Design the shaft that takes torque from a reduction pulley and drives the main belt of a linear module. Positions run from the main belt's middle. Two 6001 bearings (12 mm bore, 8 mm wide) have their outer faces at ±18.5 mm; between them a 17 mm wide pulley with a 12.03 mm bore is keyed at 0 between two flanges. The reduction pulley, 16 mm wide with a 12 mm bore, starts at 30.2 mm and is keyed too. Both keys are 4 by 4 by 12 mm. One M4 screw must clamp everything along the shaft through a washer whose spigot reaches back to 45.2 mm. At the other end the housing has a 14.5 mm hole. The main belt pulls 810 N at 0, the reduction belt about 300 N the opposite way at 38.2 mm, with 3.4 N m of torque. 1,000 a year.

The two pulls add up in bending. The bearing on the free side carries 405 + 300 × 23.7 / 29 = 650 N, which makes 9,430 N mm at the main pulley. Taking the section at the key seat as a 9.5 mm round gives 112 MPa, which C45 stands even if the key seat's notch doubles it.

A 14 mm head, 2 mm thick, turns in the housing's hole and is the stop for the whole stack. The M4 thread in the far end pulls everything against it. The shaft ends at 44.4 mm, 0.8 mm short of the washer's spigot, so the screw clamps the stack and not the shaft.

The inner rings turn with the shaft, so their seats are k6, 12.001 to 12.012 mm, both turned in one holding against the centre. Beyond them the shaft drops to 11.97 mm so that the outer pulley slips on. The key seats are milled in line, 2.5 mm deep. The head end is bored 9 mm wide and 9 mm deep.

The model, in build123d:

```python
"""Drive shaft."""

from build123d import *

X, Y, Z = Vector(1, 0, 0), Vector(0, 1, 0), Vector(0, 0, 1)
DOWN = (Align.CENTER, Align.CENTER, Align.MAX)
PITCH = {2.5: 0.45, 3: 0.5, 4: 0.7, 5: 0.8}
TAP_DRILL = {2.5: 2.05, 3: 2.5, 4: 3.3, 5: 4.2}
RUN_OUT = 2.5  # pitches of drilled hole under a blind thread
EDGE = 0.5  # chamfer on outer edges and lead-ins
SEAT_OVER = 0.007
SEAT_Y = 18.5
SHAFT_HEAD_D, SHAFT_BORE = 14, 9
SHAFT_D, SHAFT_PLAY, SHAFT_HEAD_T, SHAFT_BORE_L, SHAFT_THREAD = 12, 0.03, 2, 9, 8
KEY_W = 4
KEY_L = 12
KEY_SEAT = 2.5
M3 = dict(pitch=3, line=0.38, back=1.2, wide=15, tooth=(1.1, 1.7), groove=(1.14, 1.72))
LARGE_W = M3["wide"] + 1
SHEET = 1.21
DISC_Y = 29
SPIGOT_L = 2.2
STACK_GAP = 0.8
LARGE_Y = DISC_Y + SHEET
SHAFT_END = LARGE_Y + LARGE_W + SHEET - SPIGOT_L - STACK_GAP
KEYS = (0, LARGE_Y + EDGE + KEY_L / 2)  # middles of the two keys along the drive shaft


def facing(at, way, x_dir=None):
    """A place whose z points along way."""
    return Location(Plane(origin=at, z_dir=way, x_dir=x_dir or (Y if abs(way.X) > 0.5 else X)))


def drilled_depth(size, depth):
    return depth + RUN_OUT * PITCH[size]


def blind(d, depth):
    Cylinder(d / 2, depth, align=DOWN, mode=Mode.SUBTRACT)


def tapped(size, depth):
    blind(size, depth)
    blind(TAP_DRILL[size], drilled_depth(size, depth))


def half_section(points):
    """A section of (radius, z) points, to be revolved about z."""
    with BuildSketch(Plane.XZ) as section:
        with BuildLine():
            Polyline(*points, close=True)
        make_face()
    return section.sketch


def drive_shaft_outline():
    """(radius, z) from the head to the far end; the bearing seats' k6 size runs on between them, and the shaft drops to a slip fit beyond."""
    seat, slip = (SHAFT_D + SEAT_OVER) / 2, (SHAFT_D - SHAFT_PLAY) / 2
    head, back = SHAFT_HEAD_D / 2, -SEAT_Y - SHAFT_HEAD_T
    return [(head - 0.3, back), (head, back + 0.3), (head, -SEAT_Y), (seat, -SEAT_Y), (seat, SEAT_Y), (slip, SEAT_Y + EDGE),
            (slip, SHAFT_END - EDGE), (slip - EDGE, SHAFT_END)]


outline = drive_shaft_outline()
with BuildPart() as shaft:
    revolve(half_section([(0, outline[0][1]), *outline, (0, SHAFT_END)]), Axis.Z)
    with Locations(facing((0, 0, -SEAT_Y - SHAFT_HEAD_T), -Z)):
        blind(SHAFT_BORE, SHAFT_BORE_L)
    with Locations((0, 0, SHAFT_END)):
        tapped(4, SHAFT_THREAD)
    with BuildSketch(Plane.YZ.offset(SHAFT_D / 2)):
        with Locations(*[(0, z) for z in KEYS]):
            SlotOverall(KEY_L, KEY_W, rotation=90)
    extrude(amount=-KEY_SEAT, mode=Mode.SUBTRACT)

result = shaft.part
```
